A small survey boat needs a raised floor that carries its battery and two motors above the bilge and stiffens the thin hull bottom. Ten are needed a year.

Datum: x aft from the bow plate, y from the centreline, z up from the bottom's inner face.

- Top face at z = 10.
- Battery, 1.3 kg, 65 x 151 mm, centred at x = 340. Two 20 mm straps pass round battery and floor at y = ±42.
- Battery frame: M4 screws at x = 316 and 364, y = ±84.
- Motor mounts, 0.35 kg of motor each: M4 screws at x = 619 and 640, y = ±30 and ±84.
- A 25 mm pipe stands at x = 423, y = 0. Pads 22 mm across and 3 mm high lie at x = 308 and 524.
- The bottom, 1.5 mm aluminium, is flat from a bulkhead at x = 284 to x = 683. Four slots through it, 20.2 x 1.7 mm, at x = 350 and 590, y = ±94.25, take the floor's tenons and are then welded shut. Foam hangs down to z = 11 outside y = ±93.5.
- Bumps of three times weight; standing water; a sponge must reach the bilge.

The floor has to add stiffness within 10 mm of height, so I fold a shallow channel from 1.5 mm 5052-H32, which welds to the hull. It is 190 mm wide, and its two legs stand on the bottom.

It runs from x = 294 to 677, so it ends before the bottom starts to curve. Two tenons on each leg, 20 mm long, drop into slots in the bottom and locate it for welding. The ends stay open, so water runs through.

A 212 x 160 mm window in the middle clears the pipe and lets a sponge in. It leaves a strip 15 mm wide along each leg to join the battery end to the motor end. The pads lie under the plate with 5.5 mm to spare, or in the window.

The twelve screw places are 5.4 mm holes for pressed-in M4 nuts, since 1.5 mm sheet is too thin to tap. Four slots, 23.5 x 3.5 mm, pass the straps. One laser program cuts all of this.

The model, in CadQuery:

```python
"""Floor. A channel that stiffens the bottom and keeps battery and motors above the bilge.

x and y are the brief's, but z = 0 is the floor's top face, 10 mm above the bottom's inner face.
"""

import cadquery as cq

SHEET = 1.5
BEND_R = 1.5
TENON_L = 20
CLINCH = {4: (5.4, 7.9, 2), 5: (6.4, 8.7, 2), 6: (8.7, 11, 4)}  # shank, body, height
SHAFT_Y = 57
MOUNT_SCREWS = [(x, y) for x in (619, 640) for y in (-27, 27)]
FLOOR_X, FLOOR_W, FLOOR_H = (294, 677), 190, 10
FLOOR_WINDOW_X, FLOOR_WINDOW = 498, (212, 160)
FLOOR_TENONS = [(x, side * (FLOOR_W - SHEET) / 2) for x in (350, 590) for side in (-1, 1)]
BATTERY_X, BATTERY = 340, (65, 151, 94)  # a block of the 7 Ah case size
BELT_Y, BELT_W, BELT_T = 42, 20, 1.5
CRADLE_SCREW_Y = 84
CRADLE_SCREWS = [(x, y) for x in (-24, 24) for y in (-CRADLE_SCREW_Y, CRADLE_SCREW_Y)]


def arch(length, width, height, radius, top=0):
    """A bar along x that hangs from top, with its two upper edges rounded."""
    return (
        cq.Workplane("XY")
        .box(length, width, height, centered=(False, True, False))
        .edges("|X and >Z")
        .fillet(radius)
        .translate((0, 0, top - height))
    )


def channel(length, width, height, thickness=SHEET, radius=BEND_R, top=0):
    """A sheet with both edges folded down."""
    return arch(length, width, height, radius + thickness, top).cut(
        arch(length, width - 2 * thickness, height, radius, top - thickness)
    )


FLOOR_NUTS = [(BATTERY_X + x, y) for x, y in CRADLE_SCREWS] + [(x, side * SHAFT_Y + y) for side in (-1, 1) for x, y in MOUNT_SCREWS]
BELT_SLOTS = [(end * (BATTERY[0] + BELT_T) / 2, side * BELT_Y) for end in (-1, 1) for side in (-1, 1)]

tenons = (
    cq.Workplane("XY", origin=(0, 0, -FLOOR_H))
    .pushPoints(FLOOR_TENONS)
    .rect(TENON_L, SHEET)
    .extrude(-SHEET)
)
nut_holes = cq.Workplane("XY").pushPoints(FLOOR_NUTS).circle(CLINCH[4][0] / 2).extrude(-SHEET)
belt_slots = (
    cq.Workplane("XY")
    .pushPoints([(BATTERY_X + x, y) for x, y in BELT_SLOTS])
    .slot2D(BELT_W + 3.5, 3.5, 90)
    .extrude(-SHEET)
)
# for the standpipe, and a sponge in the bilge
window = (
    cq.Workplane("XY", origin=(FLOOR_WINDOW_X, 0, 0))
    .rect(*FLOOR_WINDOW)
    .extrude(-SHEET)
    .edges("|Z")
    .fillet(15)
)

floor = (
    channel(FLOOR_X[1] - FLOOR_X[0], FLOOR_W, FLOOR_H)
    .translate((FLOOR_X[0], 0, 0))
    .union(tenons)
    .cut(nut_holes)
    .cut(belt_slots)
    .cut(window)
)

result = floor
```
